A 220 kg robot arm is bolted to a welded pedestal. This part carries the two front feet of the arm's cast base. It is needed 300 times a year.

Datum: the pedestal's axis and the upper face of its top plate, which is a disc of 572 mm radius with a central hole of 200 mm radius. The pedestal's shell surrounds this disc and rises 7 mm above its upper face.

- The feet have round faces 90 mm across, centred at x = 415, y = ±320 mm. Beyond these faces the base's underside is 8 mm higher.
- The feet stand 37 mm above the plate. Their seats must lie in one plane with the two rear seats, within 0.2 mm, once the pedestal is welded.
- An M24 bolt comes down through each foot and reaches 34 mm below its seat.
- In a hard stop, each bolt pulls with up to 25 kN.

Both feet sit on one piece, so their seats stay together through welding. It is a segment of a 562 mm radius disc, cut off straight at x = 275, and leaves a ledge of about 10 mm on the top plate for the weld.

I flame-cut it from S235, which welds readily to the plate. Welding will warp the pedestal, so the pad is 40 mm thick and only the seats are milled down to 37 mm afterwards, together with the rear ones. Each seat is 104 mm across, which gives the 90 mm foot 7 mm of room, except outward, where the foot overhangs the pad's rim by 7 mm. The metal left between the seats stands 3 mm proud, still 5 mm below the base.

The M24 threads are tapped straight through. With 34 mm of engagement, 1.4 times the bolt's diameter, 25 kN is a light load and no nuts are needed under the plate. The upper outline gets a 1.5 mm chamfer, because hands meet that edge. The seats are milled 3 mm deep, though, and take this chamfer away where they run out over the rim, for about 74 mm each. That would leave a sharp edge, so it is broken by 0.5 mm there after the milling. At both ends of each such stretch, the seat's wall meets the rim in an upright corner of only 41°. The model leaves these four corners sharp; they must be rounded with a file at the same time.

The model, in build123d:

```python
"""Front pad."""

import math
from dataclasses import dataclass
from build123d import *

SWING_OFFSET = 60  # axis 1 ahead of the pedestal's middle
STOCK = 3  # left on the machined faces of castings
LEAD_IN = 0.5
EDGE_BREAK, ROUGH_BREAK = 0.5, 1.5
RAMP, RAMP_ANGLE = 2, 30  # the lead-in for an O-ring; ISO 3601 has 20 degrees
PITCH = {3: 0.5, 4: 0.7, 5: 0.8, 6: 1, 8: 1.25, 10: 1.5, 12: 1.75, 16: 2, 20: 2.5, 24: 3}


def facing(way, x=0, y=0, z=0):
    """The plane through a point that looks along one of the piece's axes."""
    normal = [(way[1] == axis) * int(way[0] + "1") for axis in "XYZ"]
    return Plane((x, y, z), x_dir=(0, 1, 0) if way[1] == "X" else (1, 0, 0), z_dir=normal)


@dataclass(frozen=True)
class Holes:
    """Drilled, tapped or reamed holes into a face; sink is a counterbore (d, depth), above the metal that stands over the face."""

    on: Plane
    spots: list
    d: float
    depth: float
    kind: str = "drill"
    sink: tuple = None
    above: float = 0
    fine: float = None

    @property
    def pitch(self):
        return self.fine or PITCH[self.d]

    @property
    def drilled(self):
        """Diameter and depth of the drill."""
        if self.kind == "tap":
            return round(self.d - self.pitch + 0.01, 1), self.depth + 3 * self.pitch
        return self.d - (0.5 if self.d > 13 else 0.2) * (self.kind == "ream"), self.depth

    def places(self, lift=0):
        return [self.on.location * Pos(x, y, lift) for x, y in self.spots]

    def profile(self):
        (d, depth), top = self.drilled, self.above + 0.5
        mouth = [(self.sink[0] / 2, top), (self.sink[0] / 2, -self.sink[1]), (self.d / 2, -self.sink[1])] if self.sink else [(self.d / 2, top)]
        floor = dict.fromkeys([(self.d / 2, -self.depth), (d / 2, -self.depth), (d / 2, -depth)])
        return [(0, top), *mouth, *floor, (0, -depth - 0.3 * d)]


@dataclass(frozen=True)
class Seat:
    """A round milled face or pocket. inner is the cored hole, or the spigot that stays; fit is "bore" or "spigot"; an O-ring enters a sealed bore."""

    on: Plane
    d: float
    depth: float = 0
    inner: float = 0
    fit: str = ""
    above: float = STOCK
    spots: tuple = ((0, 0),)
    sealed: bool = False
    places = Holes.places

    @property
    def lead(self):
        """Width and length of the lead-in."""
        return (RAMP * math.tan(math.radians(RAMP_ANGLE)), RAMP) if self.sealed else (LEAD_IN, LEAD_IN)

    def profile(self):
        r, keep, top = self.d / 2, self.inner / 2, self.above + 0.5
        if self.fit == "spigot":
            return [(keep - LEAD_IN, top), (r, top), (r, -self.depth), (keep, -self.depth), (keep, -LEAD_IN), (keep - LEAD_IN, 0)]
        mouth = [(r + self.lead[0], top), (r + self.lead[0], 0), (r, -self.lead[1])] if self.fit else [(r, top)]
        return [(0, top), *mouth, (r, -self.depth), (0, -self.depth)]


@dataclass(frozen=True)
class Rim:
    """The chamfer on a face's round edge: round its outside, or inside at the mouths of holes; it sweeps from the plane's x axis."""

    on: Plane
    d: float
    size: float = ROUGH_BREAK
    inside: bool = False
    spots: tuple = ((0, 0),)
    sweep: float = 360
    places = Holes.places

    def profile(self):
        r, way = self.d / 2, -1 if self.inside else 1
        return [(r - way * (self.size + 0.5), 0.5), (r + way * 2, 0.5), (r + way * 2, -self.size - 2)]


def outline(points, on=Plane.XY):
    """A sketch through corners (x, y) or rounded corners (x, y, radius)."""
    with BuildSketch(on) as sketch:
        Polygon(*[p[:2] for p in points], align=None)
        for x, y, radius in (p for p in points if len(p) > 2):
            fillet(sketch.vertices().sort_by_distance((x, y, 0))[0], radius)
    return sketch.sketch


def revolved(profile, on=Plane.XY, mode=Mode.ADD, sweep=360):
    """Revolves a profile (radius, height) about a plane's normal."""
    revolve(outline(profile, Plane(on.origin, x_dir=on.x_dir, z_dir=-on.y_dir)), Axis(on.origin, on.z_dir), sweep, mode=mode)


def machine(*cuts):
    """Cuts seats and hole patterns into the piece in hand."""
    for cut in cuts:
        with BuildPart(mode=Mode.PRIVATE) as tool:
            revolved(cut.profile(), sweep=cut.sweep if isinstance(cut, Rim) else 360)
        with Locations(*cut.places()):
            add(tool.part, mode=Mode.SUBTRACT)


def break_outline(part, size, ends=(0, -1)):
    """Chamfers the outlines of a plate's lower and upper face."""
    for end in ends:
        chamfer(part.faces().sort_by(Axis.Z)[end].outer_wire().edges(), size)


FRONT_BOLT = (355, 320)
REAR_BOLT = (-480, 262)
FEET = [(x, side * y) for x, y in (FRONT_BOLT, REAR_BOLT) for side in (-1, 1)]
PAD = 37
PAD_R, PAD_EDGE, PAD_STOCK = 562, 275, 3  # the seats of the base's feet are milled to one plane, within 0.2, after the pedestal is welded
PAD_FACE = facing("+Z", SWING_OFFSET, 0, PAD)
FRONT_PAD_CUTS, REAR_PAD_CUTS = ([Holes(PAD_FACE, feet, 24, PAD + 6, "tap", above=PAD_STOCK), Seat(PAD_FACE, 104, inner=28, above=PAD_STOCK, spots=feet)] for feet in (FEET[:2], FEET[2:]))
RUNOUT, RUNOUT_ARC = math.degrees(math.atan2(FRONT_BOLT[1], SWING_OFFSET + FRONT_BOLT[0])), 7.5  # where the front seats run out over the rim, and how far, in degrees
FRONT_PAD_CUTS += [Rim(Plane(Pos(0, 0, PAD) * Rot(0, 0, way * RUNOUT - RUNOUT_ARC / 2)), 2 * PAD_R, EDGE_BREAK, sweep=RUNOUT_ARC) for way in (-1, 1)]  # broken after the milling
side = 1
cuts = FRONT_PAD_CUTS

with BuildPart() as part:
    with BuildSketch():
        Circle(PAD_R)
        split(bisect_by=Plane((side * PAD_EDGE, 0, 0), z_dir=(side, 0, 0)))
    extrude(amount=PAD + PAD_STOCK)
    break_outline(part, ROUGH_BREAK, [-1])
    machine(*cuts)

result = part.part
```
